- Closes the space under the lowest shelf of a tray robot, between its front and rear columns, and keeps spilt drinks off the electronics below.
- Datum: floor level, robot centre; x across, y rearward, z up.
- Steel deck below: top at z 254, M4 threads at (±110, ±120). Devices and cables on it reach z 292.
- Column faces at y ±215; their liners end at z 352. The lowest shelf's underside is at z 343 and its ends are at y ±213.5; it slides in from the side.
- White covers border both sides: half width 221 at the middle and 202 at y ±177, edge at z 308. From there they curve up to half widths of 158 in front and 118 behind at z 353.
- The joint all round takes 1.5 mm foam tape, squeezed by a third.
- Only a wiping hand loads it. Make 1,500 a year.

A spill must find no open joint and no corner that holds dirt. So floor and both upturned ends are one 3 mm ABS moulding, drawn upward.

The floor lies at z 315, above the cables and 28 mm under the shelf, enough for a cloth. It rises to the columns with a 38 mm radius and ends at z 351, where the lowest shelf hides the joint. But at z 343 the bend has already come in to y ±213.7 or less, which leaves shelf ends at y ±213.5 under 0.2 mm of play each. Mouldings over 400 mm long scatter by more, so such a shelf can jam. A tighter bend would leave the curve of the covers beside it, so the floor keeps its 38 mm. The shelf's designer is asked to shorten its top moulding by 1 mm at each end, to y ±212.5, and to move the notches in its ends and the ends of the undercover inside it in by as much. That gives about 1 mm of play at each end. ABS shrinks by 0.4 to 0.7%, so each of the two mouldings, some 430 mm long, can be 0.3 mm off at an end, and both together under 0.7 mm. The long edges slope down and outward to meet the covers. A gap of 1 mm all round squeezes the tape by a third.

Four screw wells reach down to the deck and carry the floor on it. Each is 9.5 mm wide at the bottom for an M4 button head, and widens by 1.5 degrees a side to about 12.5 mm at the top, where a plug can close it. Their roots have a 1 mm radius. The sprue stands mid-floor under the shelf, and is routed flush.

The model, in FreeCAD:

```python
"""Well floor."""

import math
import FreeCAD as App
import Part
from FreeCAD import Vector


def sin(degrees):
    return math.sin(math.radians(degrees))


def cos(degrees):
    return math.cos(math.radians(degrees))


def tan(degrees):
    return math.tan(math.radians(degrees))


def ease(value, start, end):
    """Runs smoothly from 0 at start to 1 at end."""
    f = min(max((value - start) / (end - start), 0), 1)
    return f * f * (3 - 2 * f)


def four(x, y):
    return [(i * x, j * y) for j in (-1, 1) for i in (-1, 1)]


WALL = 3.0  # moulded covers
ROOT_R = 1
SEAM = 0.15  # half the gap between two covers
JOINT = 1
DRAFT = 1.5
WELL_Y, WELL_Z, WELL_R = 215, 315, 38  # the U between the columns
LINER_Z = WELL_Z + WELL_R - 1  # seam between the liners and the well, behind the lowest shelf
FLARE_Z = (480, 440, 405, 376)
FRONT_ROWS = [(132, 138, 21, 122, 44), (133, 139, 21, 122, 44), (136, 142, 21, 123, 44), (142, 148, 21, 127, 44), (152, 158, 20, 136, 43),
              (165, 173, 17, 166, 44), (177, 188, 13, 198, 33), (185, 197, 9, 212, 21), (190, 202, 7, 218, 14)]
REAR_ROWS = [(85, 91, 21, 85, 47), (86, 92, 21, 85, 47), (90, 96, 21, 87, 47), (98, 104, 21, 94, 47), (112, 118, 20, 108, 47),
             (131, 140, 17, 142, 49), (155, 167, 13, 190, 38), (178, 190, 9, 211, 22), (190, 202, 7, 218, 14)]
FLOOR_ROWS = [(190, 202, 7, 218, 14), (198, 210, 7, 227, 14), (204, 216, 7, 233, 14), (208, 220, 7, 237, 14), (209, 221, 7, 238, 14)]
CLEAR = {3: 3.4, 4: 4.5, 5: 5.5, 6: 6.6}  # clearance holes, ISO 273 medium
DECK_Z = (249, 254)
FLOOR_SCREWS, FLOOR_WELL = four(110, 120), 9.5


def both_sides(half):
    return [*half, *((-u, v) for u, v in reversed(half))]


def on_plane(plane, point):
    """The place of a point (across, deep) on a plane given as (origin, deep direction)."""
    origin, deep = plane
    return origin + Vector(point[0], 0, 0) + deep * point[1]


def ruled(a, b):
    """The face between two rails; a level one is a true plane."""
    heights = [p.z for p in a.getPoles() + b.getPoles()]
    if max(heights) - min(heights) > 1e-6:
        return a.makeRuledSurface(b).toShape()
    return Part.Face(Part.Wire([
        a.toShape(),
        Part.LineSegment(a.EndPoint, b.EndPoint).toShape(),
        b.toShape(),
        Part.LineSegment(b.StartPoint, a.StartPoint).toShape(),
    ]))


def flowing(sections, start=None, end=None):
    """A smooth solid through polygons given as (plane, points). Each corner runs on a spline that never overshoots.
    start, end: the direction in which the corners leave the first and reach the last section."""
    rings = [[on_plane(plane, p) for p in points] for plane, points in sections]
    spine = [on_plane(plane, (0, 20)) for plane, _ in sections]
    steps = [(b - a).Length for a, b in zip(spine, spine[1:])]
    places = [float(sum(steps[:k])) for k in range(len(rings))]
    mults = [4] + [2] * (len(places) - 2) + [4]
    rails = []
    for points in zip(*rings):
        rates = [(q - p) * (1 / h) for p, q, h in zip(points, points[1:], steps)]
        slopes = [Vector(*(2 * u * v / (u + v) if u * v > 1e-12 else 0 for u, v in zip(p, q))) for p, q in zip(rates, rates[1:])]
        first, last = (Vector(*way) * rate.dot(Vector(*way)) if way else rate for way, rate in ((start, rates[0]), (end, rates[-1])))
        slopes = [first, *slopes, last]
        poles = [points[0]]
        for k, h in enumerate(steps):
            poles += [points[k] + slopes[k] * (h / 3), points[k + 1] - slopes[k + 1] * (h / 3)]
        poles.append(points[-1])
        rail = Part.BSplineCurve()
        rail.buildFromPolesMultsKnots(poles, mults, places, False, 3)
        rails.append(rail)
    faces = [ruled(a, b) for a, b in zip(rails, rails[1:] + rails[:1])]
    faces += [Part.Face(Part.makePolygon(rings[k] + rings[k][:1])) for k in (0, -1)]
    shell = Part.makeShell(faces)
    shell.sewShape()
    body = Part.makeSolid(shell)
    if body.Volume < 0:
        body.reverse()
    return body


def well(floor, length, d, t=0.0):
    """A screw well that opens upwards from its floor, grown by t."""
    r = d / 2 + t
    return Part.makeCone(r, r + length * tan(DRAFT), length, Vector(*floor) - Vector(0, 0, t))


def shifted(points, t):
    """An open polyline moved by t to its left, with mitred corners."""
    ways = [(Vector(*b) - Vector(*a)).normalize() for a, b in zip(points, points[1:])]
    lefts = [Vector(-w.y, w.x, 0) for w in ways]
    moves = [(p + q) * (1 / (1 + p.dot(q))) for p, q in zip([lefts[0], *lefts], [*lefts, lefts[-1]])]
    return [(u + t * m.x, v + t * m.y) for (u, v), m in zip(points, moves)]


def toward(a, b, f):
    return tuple(p + (q - p) * f for p, q in zip(a, b))


def crossing(a, b, c, d):
    """Where the lines a-b and c-d meet."""
    u, v, w = Vector(*b) - Vector(*a), Vector(*d) - Vector(*c), Vector(*c) - Vector(*a)
    return toward(a, b, w.cross(v).z / u.cross(v).z)


def u_plane(side, y, z, angle):
    return Vector(0, side * y, z), Vector(0, side * cos(angle), -sin(angle))


def bend_stations(side):
    """Plane, row and mitre angle of each section from the column down to the well floor."""
    y, z = WELL_Y - WELL_R, WELL_Z + WELL_R
    places = [(WELL_Y, h, 0) for h in FLARE_Z] + [(y + WELL_R * cos(a), z - WELL_R * sin(a), a) for a in (0, 22.5, 45, 67.5, 90)]
    return [(u_plane(side, *p), row, 60 * ease(p[2], 0, 90)) for p, row in zip(places, FRONT_ROWS if side < 0 else REAR_ROWS)]


def floor_stations(side):
    step = (WELL_Y - WELL_R) / (len(FLOOR_ROWS) - 1)
    return [(u_plane(side, WELL_Y - WELL_R - k * step, WELL_Z, 90), row, 60) for k, row in enumerate(FLOOR_ROWS)]


def mitre_line(row, mitre):
    return row[1:3], (row[1] - 8 * cos(mitre), row[2] + 8 * sin(mitre))


def round_the_u(side, half):
    """The bend and the floor of one half of the U, from a function that gives half of each section."""
    bend, floor = ([(plane, both_sides(half(row, mitre))) for plane, row, mitre in stations(side)] for stations in (bend_stations, floor_stations))
    return flowing(bend, start=(0, 0, 1)), flowing(floor, end=(0, 1, 0))


FLOOR_TOP = LINER_Z + SEAM - JOINT


def floor_half(row, mitre):
    seam, heel = shifted(mitre_line(row, mitre), JOINT)
    _, corner, end = shifted([(0, 0), (row[0], 0), row[1:3]], WALL)
    return [(row[0], 0), crossing((row[0], 0), row[1:3], seam, heel), crossing(corner, end, seam, heel), corner]


def floor_wells(t):
    return [well((x, y, DECK_Z[1] + WALL), WELL_Z - DECK_Z[1] + (-1.5 if t > 1 else 2), FLOOR_WELL, t) for x, y in FLOOR_SCREWS]


solids = [solid for side in (-1, 1) for solid in round_the_u(side, floor_half)]
part = solids[0].multiFuse(solids[1:])
part = part.common(Part.makeBox(600, 600, FLOOR_TOP, Vector(-300, -300, 0)))
part = part.multiFuse(floor_wells(WALL)).removeSplitter()
for hollow in floor_wells(0):
    part = part.cut(hollow)

# roots of the screw wells, under the floor
roots = [e for e in part.Edges if isinstance(e.Curve, Part.Circle) and abs(e.CenterOfMass.z - (WELL_Z - WALL)) < 0.1]
part = part.makeFillet(ROOT_R, roots)

for x, y in FLOOR_SCREWS:
    part = part.cut(Part.makeCylinder(CLEAR[4] / 2, WALL, Vector(x, y, DECK_Z[1])))

result = part
Part.show(result)
```
